- Returns the flux of a linear motor's lower magnet row, and carries the motor's upper half.
- Datum: x from the stage's middle, y from the front face.
- On top: seven magnets, 26.5 x 30 x 5 mm, at 30 mm pitch about x 7.5, y 17; poles alternate, gap field 0.59 T.
- Stop blocks at x -124 and 136: M4 at y 23; 4 mm dowels at y 9, 18 mm apart on the left and 12 mm on the right. Each takes 1.6 kN along x, outward, from a bumper at y -28, 10 mm above the plate.
- Rear spacer: M4 at x ±15, ±45, ±75 and ±105, y 47. Host bolts, M4, pass at x ±30 and ±90.
- Below: ribs at y 1 to 9 and 43 to 52; M3 from below at x -82.5, -22.5, 37.5 and 97.5, y 5, and at x 0 and ±60, y 47; 4 mm dowels at x ±120, y 47.
- Four M4 jack screws stand round the magnets, at x -103.5 and 118.5, y 8 and 37, to let the upper half down against the magnets' pull and to part the halves.
- Room: x ±147, y 0 to 52. Light; no rust indoors. 300 a year.

Flux sets the thickness. Half a pole brings 0.59 T x 13.25 mm; through 4.5 mm of steel that is 1.7 T, near what S235 carries well. So the plate is 5 mm thick, with magnet nests 0.5 mm deep.

Where flux is low, steel goes. A 21 x 7 mm window lies behind each magnet, and a pocket 9 mm wide and 2.5 mm deep under its middle, where the flux parts to both sides. There 2 mm remain, at 0.59 x 4.5 / 2 = 1.3 T. Towards the ends the plate narrows to the lands under the stops.

It is laser cut from thicker plate, faced alike on both sides so that it stays straight, pocketed and ground. Nests and dowel holes follow in one set-up, so magnet pitch needs no fixture: 3.4 mm ribs part the magnets and a front ledge aligns them. Nickel plating keeps rust off; two small holes in the front face hang the plate in the bath.

CAD program (CadQuery, mm):

```python
"""Lower yoke. z = 0 is the face that lies on the base's ribs."""

import cadquery as cq

CLEAR = {2: 2.4, 2.5: 2.9, 3: 3.4, 4: 4.5}
LEAD_IN = 0.3
PRESS = -0.02
BREAK = 0.3  # chamfer on the front edge of the top
POCKET_R = 3.5  # inside corners of milled pockets


def row(count, pitch, middle=0):
    return [middle + (k - (count - 1) / 2) * pitch for k in range(count)]


def span(length, middle=0):
    return middle - length / 2, middle + length / 2


FRONT_RIB_Y = 5
REAR_ROW_Y = 47
BOLT_X = row(4, 60)
DATUM_HOLE, DATUM_SLOT = [(x, REAR_ROW_Y) for x in row(2, 240)]
YOKE_W = 52
LOWER_T = 5  # it carries the flux of one half pole
LOWER_REAR_L = 252  # the lower plate's part behind the magnets
WINDOW_L, WINDOW_W, WINDOW_Y = 21, 7, 39.5  # behind each magnet's middle, where the plate carries no flux
WAIST_W, WAIST_Y, WAIST_DEPTH = 9, (10, 41), 2.5  # pockets from below, under each magnet's middle, where the flux parts
PROP_W, PROP_REAR = 12, 29.5  # the land round each stop's screw
YOKE_SCREW_X = row(8, 30)
BETWEEN_X = [(a + b) / 2 for a, b in zip(BOLT_X, BOLT_X[1:])]
HANGER_X, HANGER_D, HANGER_DEPTH = (-106, 124.5), 2.5, 2.4  # holes in the front face, by which the plate hangs for plating
POLE_PITCH, POLES = 30, 7
MAGNET_W = 26.5
MAGNET_L = 30
MAGNET_SINK, MAGNET_PLAY = 0.5, 0.1  # each magnet lies in a nest, between two ribs and against a front ledge
TRACK_X, TRACK_Y = 7.5, 17
TRACK_L = (POLES + 1) * POLE_PITCH - MAGNET_W  # length of the channel along the front ledge
MAGNET_X = row(POLES, POLE_PITCH, TRACK_X)
BASE_SCREWS = [*[(x, FRONT_RIB_Y) for x in MAGNET_X[::2]], *[(x, REAR_ROW_Y) for x in BETWEEN_X]]  # M3 from below
JACKS = [(x, y) for x in row(2, 222, TRACK_X) for y in (8, 37)]  # M4 threads in the lower plate, on all four sides of the magnets' pull
STOP_GAP = 237  # between the faces of the blocks
LEFT_STOP_W, RIGHT_STOP_W = 26, 20
LEFT_STOP_X = TRACK_X - (STOP_GAP + LEFT_STOP_W) / 2
RIGHT_STOP_X = TRACK_X + (STOP_GAP + RIGHT_STOP_W) / 2
STOP_X = (LEFT_STOP_X, RIGHT_STOP_X)
TONGUE_Y = 13
STOP_SCREW_Y = 23
STOP_PIN_Y, STOP_PIN_EDGE = 9, 4  # two dowels, far apart, take the moment of the bumper's blow
STOP_PINS = [(x, STOP_PIN_Y) for middle, width in zip(STOP_X, (LEFT_STOP_W, RIGHT_STOP_W)) for x in row(2, width - 2 * STOP_PIN_EDGE, middle)]
LOWER_X = (LEFT_STOP_X - LEFT_STOP_W / 2, RIGHT_STOP_X + RIGHT_STOP_W / 2)  # the lower plate ends with the stops
PIN_D = 4


def patch(xs, ys, height, radius=0):
    """A block between two x and two y, standing on z = 0."""
    block = cq.Workplane("XY").box(xs[1] - xs[0], ys[1] - ys[0], height, centered=False)
    if radius:
        block = block.edges("|Z").fillet(radius)
    return block.translate((xs[0], ys[0], 0))


def magnet_nests():
    """A nest for each magnet, open to the rear; a channel along the front ledge frees their corners."""
    front, rear = span(MAGNET_L, TRACK_Y)
    nests = patch(span(TRACK_L, TRACK_X), (front, front + 2 * POCKET_R + MAGNET_PLAY), MAGNET_SINK, POCKET_R)
    for x in MAGNET_X:
        nests = nests.union(patch(span(MAGNET_W + MAGNET_PLAY, x), (front, rear + 2 * POCKET_R), MAGNET_SINK, POCKET_R))
    return nests.translate((0, 0, LOWER_T - MAGNET_SINK))


yoke = (
    patch(LOWER_X, (0, TONGUE_Y), LOWER_T)
    .union(patch((LEFT_STOP_X - PROP_W / 2, RIGHT_STOP_X + PROP_W / 2), (0, PROP_REAR), LOWER_T))
    .union(patch(span(LOWER_REAR_L), (0, YOKE_W), LOWER_T))
    .faces(">Z").edges("<Y").chamfer(BREAK)
)
yoke = (
    yoke.copyWorkplane(cq.Workplane("XY", origin=(0, 0, LOWER_T)))
    .pushPoints([(x, WINDOW_Y) for x in MAGNET_X])
    .slot2D(WINDOW_L, WINDOW_W)
    .cutThruAll()
    .pushPoints([*[(x, REAR_ROW_Y) for x in YOKE_SCREW_X], *[(x, STOP_SCREW_Y) for x in STOP_X], *JACKS])
    .hole(4)
    .pushPoints([(x, REAR_ROW_Y) for x in BOLT_X])
    .hole(CLEAR[4])
    .pushPoints(BASE_SCREWS)
    .hole(3)
    # reamed holes with their lead-in
    .pushPoints([*STOP_PINS, DATUM_HOLE, DATUM_SLOT])
    .cskHole(PIN_D + PRESS, PIN_D + PRESS + 2 * LEAD_IN, 90)
)
yoke = yoke.cut(magnet_nests())

# the waist pockets open into the windows
for x in MAGNET_X:
    yoke = yoke.cut(patch(span(WAIST_W, x), WAIST_Y, WAIST_DEPTH, POCKET_R))

yoke = (
    yoke.copyWorkplane(cq.Workplane("XZ", origin=(0, 0, LOWER_T / 2)))
    .pushPoints([(x, 0) for x in HANGER_X])
    .hole(HANGER_D, HANGER_DEPTH)
)

result = yoke
```
